- Two of these close the ends of a magnet rotor; 12,000 a year.
- Shaft: steel, 25.03 across.
- Rotor core and magnets: flat ends, 48.4 across over the magnets.
- A glass band is wound over the magnets and on to both plates.
- Metal is drilled out of the plates to balance the rotor.
- Behind the rear plate, a fixed bearing cup begins 3.5 mm from the core's end.
- Rotor temperature to 120 °C, 3,000 rpm. The plates must stay tight, and must not lead the magnets' flux from pole to pole.

The flux rules out plain steel, so I use 6061-T6, which also drills easily for balancing. Aluminium grows more than the shaft: 25 mm x 11.4e-6 x 100 K is 0.03 mm by 120 °C. I bore the plate to 24.97, for a 0.06 mm shrink fit, and half of it is left when hot.

The outside is 48.4, level with the magnets, so the band runs on without a step. Edges are broken by 0.3 mm to spare its fibres. At 2.5 mm thick, there is metal for shallow balancing holes, and 1 mm stays free to the bearing cup. The plain ring is turned and parted from thick-walled tube, then faced to thickness.

CAD program (CadQuery, mm):

```python
"""End plate."""

import cadquery as cq

STATOR_BORE = 50
AIR_GAP = 0.5
BAND_T = 0.3
MAGNET_D = STATOR_BORE - 2 * (AIR_GAP + BAND_T)
CORE_BORE = 25
CORE_FIT = 0.03
END_PLATE_T, END_PLATE_BORE, PLATE_EDGE = 2.5, CORE_BORE + CORE_FIT - 0.06, 0.3  # shrunk on, and still tight at 120 C

result = (
    cq.Workplane("XY")
    .circle(MAGNET_D / 2)
    .circle(END_PLATE_BORE / 2)
    .extrude(END_PLATE_T)
    .faces("<Z or >Z")
    .edges()
    .chamfer(PLATE_EDGE)
)
```
